- A trailer axle lies under its suspension beam. The beam has two upright side plates, 10 mm S355, that stop at the height of the axle's centre. This part completes one of them below.
- Datum: axle centre; x runs back.
- The side plate's lower edge is straight at z = 0 from x = −160 to 360, with a half-round recess for the axle.
- The axle wears two welded steel shells, 139 mm outside diameter. One covers 160 degrees above, the other 160 below.
- Braking twists the axle in the beam: 6 kNm for each side plate, in either direction.
- Ground clearance: stay within 120 below the axle's centre.
- Goes on after the axle is in place.
- Twelve a trailer, 3,600 a year; stones and salt.

With the side plate alone, only the upper shell is held. At its radius of 69.5, 6 kNm is 86 kN round the joint. Over its arc of 194 mm with a 5 mm throat that makes 89 MPa in the weld; with both shells held it is 44. So the cap's main job is to offer the other half circle.

It is a flat plate of 10 mm S355, the same as the side it continues, with a half-round recess of 139.3 diameter that slips over the lower shell from below. Under the axle 36 mm of plate remains, and the lowest edge is at −106. The straight top edge runs from −120 to 340 and is butt-welded to the side plate. Toward the rear the cap tapers to 10 mm, so the beam's depth changes gradually.

Laser cutting suits it: one outline, no bends. It is painted with the beam.

The model, in FreeCAD:

```python
"""Beam cap. Closes a beam's side round the axle's wraps; measured from the axle."""

import FreeCAD as App
import Part
from FreeCAD import Vector

PLATE = 6
THICK = 10
SEAT = 0.3
BEAM_L = 540
AXLE_D = 127
BAG_X = 860

tail = BAG_X - BEAM_L + 20
axle_r = (AXLE_D + 2 * PLATE + SEAT) / 2
axle = Part.makeCylinder(axle_r, THICK, Vector(0, 0, 0), Vector(0, -1, 0)).fuse(
    Part.makeCylinder(axle_r, THICK, Vector(0, 0, 0), Vector(0, 1, 0))
)

outline = [(-120, 0), (-120, -10), (-60, -106), (60, -106), (tail, -10), (tail, 0)]
points = [Vector(x, -THICK / 2, z) for x, z in outline]
profile = Part.Face(Part.makePolygon(points + points[:1]))
cap = profile.extrude(Vector(0, THICK, 0)).cut(axle)

result = cap
Part.show(result)
```
